- Closes the bottom of a column-hung electrical cabinet.
- Datum: middle of the cabinet's back edge on the outer face; x toward the door, y across, z out of the cabinet.
- The cabinet's shell is 800 mm wide and 320 mm deep outside, of 1.52 mm sheet, and is welded to this piece.
- The door's foam seal presses on a rim round the opening. At the shell's sides the rim stands 12 mm in front of the opening, its inner face 25 mm in from the wall's outside. With its bend it ends 22 mm above the shell's lower edge. The bottom must carry it on.
- Three cables enter through M25 glands at x = 60, y = 180, 240 and 300 mm.
- Oil mist must stay out.
- No load but the cables.
- 12 a year.

The seal decides the shape. At the door edge the sheet is folded 25 mm into the cabinet and then forward again, so that its edge stands 12 mm out as a rim in line with the shell's. Oil that runs down the cabinet's front stays outside that rim.

The corners are cut back so that the rim fits between the shell's two, and they are welded shut.

With only cables to hold, 1.52 mm DC01 is enough. It matches the shell, which makes the weld easy. The plate drops between the shell's walls with 0.1 mm each side, so it locates itself for welding.

Three 25.3 mm holes take the glands. They are laser-cut with the outline, and the cabinet is powder coated after welding.

The part in CadQuery (millimetres):

```python
"""Cabinet floor."""

import cadquery as cq

THIN = 1.52  # sheet gauge
BEND_R = 1.6
CABINET_W, CABINET_D, CABINET_LIP = 800, 320, 25
GUTTER = 12
GLAND_D = 25
GLAND_AT = [(60, 300), (60, 240), (60, 180)]

THIN_BEND = BEND_R + THIN
RIM_ROOT = CABINET_LIP - THIN_BEND  # from a cabinet's outside to where the bend of the rim round its opening begins

# the folded front edge
front = (
    cq.Workplane("XZ")
    .moveTo(CABINET_D / 2, 0)
    .lineTo(CABINET_D - THIN_BEND, 0)
    .tangentArcPoint((THIN_BEND, -THIN_BEND))
    .lineTo(CABINET_D, -RIM_ROOT)
    .tangentArcPoint((BEND_R, -BEND_R))
    .lineTo(CABINET_D + GUTTER, THIN - CABINET_LIP)
    .lineTo(CABINET_D + GUTTER, -CABINET_LIP)
    .lineTo(CABINET_D + BEND_R, -CABINET_LIP)
    .tangentArcPoint((-THIN_BEND, THIN_BEND))
    .lineTo(CABINET_D - THIN, -THIN_BEND)
    .tangentArcPoint((-BEND_R, BEND_R))
    .lineTo(CABINET_D / 2, -THIN)
    .close()
    .extrude(CABINET_W / 2 - RIM_ROOT - 0.1, both=True)
)

# its rim goes between the shell's two, and the corners are welded shut
corner_x = CABINET_D + (GUTTER - THIN_BEND) / 2
corner_y = (CABINET_W - CABINET_LIP - 0.1) / 2
corners = (
    cq.Workplane("XY", origin=(0, 0, -CABINET_LIP))
    .pushPoints([(corner_x, -corner_y), (corner_x, corner_y)])
    .rect(GUTTER + THIN_BEND, CABINET_LIP + 0.1)
    .extrude(THIN_BEND)
)

# the flat sheet with its gland holes
floor = (
    cq.Workplane("XY", origin=(THIN + 0.1, 0, -THIN))
    .box(CABINET_D - THIN_BEND - THIN - 0.1, CABINET_W - 2 * THIN - 0.2, THIN, centered=(False, True, False))
    .edges("|Z")
    .fillet(2)
    .faces(">Z")
    .workplane(origin=(0, 0, 0))
    .pushPoints(GLAND_AT)
    .hole(GLAND_D + 0.3)
)

result = front.cut(corners).union(floor)
```
